- Front label of a control panel that is splashed and wiped with ethanol.
- Datum: panel centre; u right, v up.
- Lies in a recess 94.5 x 89.5 mm, 0.5 mm deep.
- Key at (6.5, -9.5): a 6 mm button, 0.05 mm below the label, in a 17 mm hole. It travels 0.3 mm and must be pressed with the label in place.
- Display at (-10, 13.5), visible area 45 x 17 mm; 3 mm lamps at (-31, -6) and (-31, -17). A clear film already closes these from below.
- Rocker switch at (-22, -34): body 19 x 12.8 mm, frame 21 x 15 mm resting on the label.
- Encoder bush, 7 mm, at (25, -33), under a 24 mm knob and sealed from behind.
- 3,000 a year.

The key has no seal of its own, so the film runs unbroken over it. PET resists ethanol and stands repeated bending. At 0.25 mm it gives easily: pressing it 0.35 mm over the 5.5 mm between button and hole edge stretches it by only about 0.2%. The adhesive is left off there.

Display and lamps get plain openings, 45 x 17 mm and 3.6 mm, because the clear film beneath already closes them. The label can then be opaque, with no clear areas to print round.

The rocker's opening is 20.4 x 14 mm, so the switch's frame still covers its edge. A 9 mm hole clears the encoder's bush and disappears under the knob.

The outline is 94 x 89 mm with 2 mm corners, 0.25 mm clear of the recess all round. The film lies below the recess's edge, where a cloth can't lift it. A steel-rule die cuts outline and holes together.

CAD program (OpenSCAD, mm):

```openscad
// Overlay.

$fn = 96;

overlay_w = 94;
overlay_h = 89;
overlay_r = 2;
overlay_t = 0.25;
display_at = [-10, 13.5];
window = [45, 17];
window_r = 0.5;
lamps_at = [[-31, -6], [-31, -17]];
lamp_hole = 3.6;
rocker_at = [-22, -34];
overlay_rocker = [20.4, 14];
knob_at = [25, -33];
bush_d = 7;
overlay_bores = [[knob_at, bush_d + 2], for (lamp = lamps_at) [lamp, lamp_hole]];

module rounded_rectangle(size, r) {
    offset(r = r)
        square([size[0] - 2 * r, size[1] - 2 * r], center = true);
}

module panel_holes(window, rocker, bores) {
    translate(display_at)
        rounded_rectangle(window, window_r);
    translate(rocker_at)
        rounded_rectangle(rocker, window_r);
    for (bore = bores)
        translate(bore[0])
            circle(d = bore[1]);
}

linear_extrude(height = overlay_t)
    difference() {
        rounded_rectangle([overlay_w, overlay_h], overlay_r);
        panel_holes(window, overlay_rocker, overlay_bores);
    }
```
